- Job: corner column in the body of an indoor patrol robot. It holds the top plate above the deck and carries a side rail and the edge of a cover.
- Datum: the column's axis, with height 0 on the deck.
- Deck at 0 and top plate at 428 mm, each held by one M5 screw on the axis.
- Cover: its flange lies on a flat face 10 mm in front of the axis. Its lip lies 10 mm inboard of the axis and holds M5 nuts at heights 42 and 392 mm; their screws come from outboard.
- Side rail: butts against the column 10 mm behind the axis, at height 127 mm. An M5 screw from the front enters its end.
- Load: 50 N in any level direction at the rail, when someone pushes the robot.
- Dry indoor air. 120 a year.

The neighbours want flat faces 10 mm from the axis and a thread in each end, which is what stock 20 mm slotted profile offers. Its 4.2 mm centre bore is already the tapping size for M5, so the ends are only tapped, 15 mm deep. I saw it to 428 mm from 6063-T6.

Three 5.5 mm cross holes take the screws: two from the side at 42 and 392 mm, one from the front at 127 mm. Each runs down the middle of a 6.2 mm slot, so it removes metal only from the core.

The push bends the column with 50 × 127 × 301 / 428 = 4.5 N m. With a section modulus of about 710 mm³ at the hole that is 6 MPa, so nothing heavier is needed.

CAD program (build123d, mm):

```python
"""Upright."""

from build123d import *

CLEAR = {3: 3.4, 4: 4.5, 5: 5.5, 6: 6.6}
DECK_T = 4
DECK_Z = 204
TOP_Z = 636
DECK_TOP = DECK_Z + DECK_T
PROFILE, SLOT_W, SLOT_LIP, SLOT_ROOM, SLOT_FLOOR, PROFILE_BORE = 20, 6.2, 1.8, 11, 4, 4.2  # 20 x 20, slot 6
UPRIGHT_L = TOP_Z - DECK_TOP
SIDE_RAIL_Z = 335
COVER_SCREW_Z = (250, 600)
UP = (0, 0, 1)
DOWN = (0, 0, -1)
RIGHT = (1, 0, 0)
REAR = (0, 1, 0)
HANGING = (Align.CENTER, Align.CENTER, Align.MAX)


def at(x, y, z, way=UP):
    """A place whose z axis points the given way; its x axis lies along x, or along y where the way does."""
    return Plane((x, y, z), x_dir=(0, way[0], 0) if way[0] else RIGHT, z_dir=way).location


def drilled(diameter, depth, places):
    with Locations(*places):
        Cylinder(diameter / 2, depth, align=HANGING, mode=Mode.SUBTRACT)


def shape_of(points, plane=Plane.XY):
    """A closed outline as a sketch that faces the plane's way."""
    area = sum(a[0] * b[1] - a[1] * b[0] for a, b in zip(points, points[1:] + points[:1]))
    with BuildSketch(plane) as sketch:
        Polygon(*(points if area > 0 else points[::-1]), align=None)
    return sketch.sketch


def profile_section():
    half = PROFILE / 2
    flank = [(half + 1, SLOT_W / 2), (half - SLOT_LIP, SLOT_W / 2), (half - SLOT_LIP, SLOT_ROOM / 2), (SLOT_ROOM / 2 + 1.2, SLOT_ROOM / 2), (SLOT_FLOOR, SLOT_FLOOR - 1.2)]
    slot = shape_of(flank + [(x, -y) for x, y in flank[::-1]])
    with BuildSketch() as section:
        RectangleRounded(PROFILE, PROFILE, 1.5)
        with PolarLocations(0, 4):
            add(slot, mode=Mode.SUBTRACT)
        Circle(PROFILE_BORE / 2, mode=Mode.SUBTRACT)
    return section.sketch


length = UPRIGHT_L
cross_holes = [(z - DECK_TOP, RIGHT) for z in COVER_SCREW_Z] + [(SIDE_RAIL_Z - DECK_TOP, REAR)]

with BuildPart() as bar:
    extrude(profile_section(), length)
    drilled(5, 15, [at(0, 0, 0, DOWN), at(0, 0, length)])
    for z, way in cross_holes:
        drilled(CLEAR[5], PROFILE, [at(0, 0, z, way) * Pos(0, 0, PROFILE / 2)])

result = bar.part
```
